- Leads coffee beans from a lift-out hopper shell down to a grinder's gate.
- Datum: middle of the shell's underside, z up.
- Shell inside: 141 × 255 mm at the rim (z 107), narrowing 1° a side; floor top at z 2.5. The floor is open for x ±49.8, y −114 to 34.
- The machine's roof opening below is x ±47.5, y −112 to 32. Everything lifts straight out through it.
- Grinder axis: y −37. A round gate, 65.6 mm across, turns against the funnel's underside at z −84, on a 6 mm pivot. The pivot is the stub of a safety cap, which stands on the funnel's floor on an 11 mm stem and shields the openings from fingers.
- The gate's lever is 2.5 mm thick and rises 7 mm above that underside, from 36 mm radius outward. It needs stops at open and shut, 90° apart.
- With the shell, at least 2.5 litres of beans, about 1 kg; all must slide down. 
- Food contact. 4,000 a year.

The outlet is far forward of the middle, so the back is the shallowest side and sets the shape. It falls from z 71 to z 3 over about 118 mm, which is 30°, and 28° in the rounded corners. Whether oily beans slide on that must be tried. Steeper walls would cost volume: with the space above the funnel's rim at z 80, the hopper holds about 2.8 litres.

I mould it in copolyester, which is tough and safe with food, with 2.5 mm walls. From a 92 mm throat, which passes the roof opening, the neck tapers to 66 mm at the gate. Its floor has two opposite quarter openings, about 11 cm² together, and a 6.3 mm pivot hole. Left flat, about 18 cm² of this floor would keep a few grams of beans back. So each closed quarter is a roof that falls at 45° to the openings on both sides, with its ridge about 26 mm high at the wall, and a 45° bevel fills the 2.5 mm ledge outside the openings. Only the middle 13 mm stays flat, for the cap. The roofs are cored from below to 2.5 mm walls. The core draws straight down while the neck leans outward, so the neck's wall grows to about 6 mm at the end of each ridge. It may sink there, on the outside, where that does no harm.

Two ribs on the neck stop the lever 90° apart. Four feet stand on the shell's floor and set the neck's height. The rim is glued into the shell: simple, but it can't be taken apart for washing.

The model, in FreeCAD:

```python
"""Bean hopper."""

from math import radians, tan

import FreeCAD as App
import Part
from FreeCAD import Vector

THIN = 2.5
DRAFT = 1
DEEP = 0.55
HOP_X = 95
HOP_Y = 142
HOP_W = 146
HOP_D = 260
HOP_H = 107
HOP_R = 19
OPENING = (47.5, -112, 32)
KERB = 2
FUNNEL_TOP = 80
THROAT_R = 46
NECK_Z = -84
NECK_R = 33
LEVER_TURN = 225
LINER_FEET = (-80, 14)
GRINDER = (-HOP_X, 105, 350)
UP = Vector(0, 0, 1)


def rise(length, draft=DEEP):
    return length * tan(radians(draft))


def rounded_plan(width, depth, radius, y, z):
    dx, dy = width / 2 - radius, depth / 2 - radius
    centres = [Vector(sx * dx, y + sy * dy, z) for sx, sy in ((1, 1), (-1, 1), (-1, -1), (1, -1))]
    sides = [Vector(0, radius, 0), Vector(-radius, 0, 0), Vector(0, -radius, 0), Vector(radius, 0, 0)]
    edges = []
    for i, side in enumerate(sides):
        edges.append(Part.makeCircle(radius, centres[i], UP, 90 * i, 90 * (i + 1)))
        edges.append(Part.makeLine(centres[i] + side, centres[(i + 1) % 4] + side))
    return Part.Wire(edges)


def drafted_block(width, depth, height, draft=DEEP):
    """A block centred on the origin that narrows away from z = 0; a negative height goes down."""
    length = abs(height)
    x, y = width / 2, depth / 2
    k = rise(length, draft)
    block = Part.makeWedge(-x, 0, -y, k - y, k - x, x, length, y, y - k, x - k)
    block.rotate(Vector(0, 0, 0), Vector(1, 0, 0), 90 if height > 0 else -90)
    return block


def hopper_plan(inset, z):
    k = inset + rise(HOP_H - z, DRAFT)
    return rounded_plan(HOP_W - 2 * k, HOP_D - 2 * k, HOP_R - k, 0, z)


NECK = GRINDER[1] - HOP_Y


def liner_feet():
    """The funnel stands on the shell's floor, which sets its height over the grinder."""
    inner, outer = OPENING[0] + KERB + 0.5, 59
    foot = drafted_block(outer - inner, THIN, THIN - 60)
    return [
        foot.translated(Vector(s * (inner + outer) / 2, y, 60)) for s in (-1, 1) for y in LINER_FEET
    ]


def bean_funnel(inset=0):
    def throat(r, z):
        side = 2 * (r - inset)
        return rounded_plan(side, side, r - inset - 1, NECK, z)

    wall, up = THIN + 0.12 + inset, 0.55 * inset
    plans = [
        hopper_plan(wall, FUNNEL_TOP),
        hopper_plan(wall, FUNNEL_TOP - 9 + up),
        throat(THROAT_R, 3 + up),
        throat(NECK_R, NECK_Z + inset),
    ]
    return Part.makeLoft(plans, True, True)


def gate_ports():
    floor = Vector(0, NECK, NECK_Z)
    side = NECK_R - 1
    quarters = Part.makeCompound([
        Part.makeBox(side, side, THIN, floor + Vector(1, 1, 0)),
        Part.makeBox(side, side, THIN, floor + Vector(-NECK_R, -NECK_R, 0)),
    ])
    ring = Part.makeCylinder(NECK_R - 5, THIN, floor).cut(Part.makeCylinder(6.5, THIN, floor))
    return ring.common(quarters)


def roofs(z, edge, middle):
    """Over the closed quarters: they fall at 45 degrees to the openings, and leave the middle to the cap."""
    floor = Vector(0, NECK, z)
    roof = drafted_block(2 * NECK_R, 2 * NECK_R, 30, 45)
    roof.translate(floor + Vector(edge - NECK_R, NECK_R - edge, 0))
    roof = roof.cut(Part.makeCone(middle, middle + rise(NECK_R), NECK_R, floor))
    other = roof.copy()
    other.rotate(floor, UP, 180)
    return roof.fuse(other)


def bean_room():
    """The funnel's inside, with no flat floor for beans to stay on."""
    floor = Vector(0, NECK, NECK_Z + THIN)
    bevel = Part.makeCylinder(NECK_R + 2, 5, floor).cut(Part.makeCone(NECK_R - 5, NECK_R, 5, floor))
    bevel.rotate(floor, UP, 135)  # the seam lies under a roof
    return bean_funnel(THIN).cut(roofs(NECK_Z + THIN, 1, 6.5)).cut(bevel)


def roof_cores():
    """Hollow the roofs from below; they draw straight down, inside the leaning neck."""
    r = NECK_R - THIN
    core = Part.makeCone(r, r - rise(30), 30, Vector(0, NECK, NECK_Z))
    return core.common(roofs(NECK_Z, 0, 6.5 + THIN))


result = bean_funnel().multiFuse(liner_feet())
for s, turn in ((-1, LEVER_TURN), (1, LEVER_TURN + 90)):  # stop the gate's lever at open and at shut
    stop = drafted_block(9, 3.4 - 0.85, -48)
    stop.translate(Vector(NECK_R + 2.5, s * (0.85 + 3.4) / 2, 48))
    stop.rotate(Vector(0, 0, 0), UP, turn)
    stop.translate(Vector(0, NECK, NECK_Z))
    result = result.fuse(stop)

result = (
    result.removeSplitter()
    .cut(bean_room())
    .cut(roof_cores())
    .cut(gate_ports())
    .cut(Part.makeCylinder(6.3 / 2, THIN, Vector(0, NECK, NECK_Z)))
    .removeSplitter()
)
Part.show(result)
```
